- Clamps two bearing inner rings, a spacer and a shim on the hollow aluminium shaft of a small motor.
- Clamping force: 1.2 kN, from about 3 N m of tightening torque.
- Datum: the shim's free face, z = 0, with z toward the open end of the shaft.
- Shaft: M15 x 0.5 thread, ending at z = 3.2.
- Shim: 17 mm outside, 1 mm thick. The bearing's fixed outer ring lies behind it.
- Housing round the nut: a fixed 22.5 mm bore.
- Fixed screw heads begin at z = 4.3, from 7.5 to 10.5 mm off the axis. They sit on the rear cover, which is off whenever the nut is turned.
- A plug in the shaft's end has a 13 mm flange. The nut must come off with the plug in place.
- Access is along the axis only, from the open end.
- Rotation up to 660 rpm; -10 to 80 °C; 3,000 a year.

Nothing can reach the nut's sides inside the 22.5 mm bore, so it is a round ring driven from its end by a two-pin tool. Two 1 mm holes on a 17.6 mm circle take the pins. At 3 N m each pin carries 3,000 / 17.6 = 170 N. Spread over the full 3.2 mm of the hole, that would press the brass with only 53 MPa but bend the pin at 170 x 1.6 / 0.098 = 2,800 MPa, which no pin stands. So the tool's pins reach just 1 mm into the holes. They then press the brass with 170 MPa, shear at about 217 MPa and bend at 170 x 0.5 / 0.098 = 870 MPa, so they must be hardened.

The nut is 20.2 mm outside, which leaves 1.15 mm to the housing all round. At 3.2 mm high it uses all the thread beyond the shim and ends level with the shaft, 1.1 mm short of the screw heads. The M15 thread is wide enough to pass over the 13 mm flange.

Brass C360 cuts a clean fine thread and doesn't tend to seize on aluminium. Thread and clamping face are turned in one chucking to keep them square. A threadlocker of the removable kind secures the nut.

CAD program (build123d, mm):

```python
"""Shaft nut. A ring nut for a two-pin driver. At 3 N m it clamps shim, inner rings and spacer to a collar on the shaft with 1.2 kN.

Drawn the other way up from the brief: the free face is on z = 0, the clamping face at z = 3.2 against the shim.
"""

from build123d import *

EDGE = 0.1
THREAD_D = 15
NUT_D, NUT_H, NUT_BEVEL, PIN_HOLE_D, PIN_PCD = 20.2, 3.2, 0.5, 1, 17.6


def half_section(*corners):
    """The sketch of a turned piece from its corners: (diameter, z), or (diameter, z, chamfer)."""
    with BuildSketch(Plane.XZ) as section:
        with BuildLine():
            Polyline([(d / 2, z) for d, z, *_ in corners], close=True)
        make_face()
        for d, z, size in (c for c in corners if len(c) == 3):
            chamfer(section.vertices().sort_by_distance((d / 2, z))[0], size)
    return section.sketch


with BuildPart() as nut:
    revolve(half_section((THREAD_D, 0), (NUT_D, 0, EDGE), (NUT_D, NUT_H, NUT_BEVEL), (THREAD_D, NUT_H)), Axis.Z)
    with PolarLocations(PIN_PCD / 2, 2):
        Hole(PIN_HOLE_D / 2)

result = nut.part
```
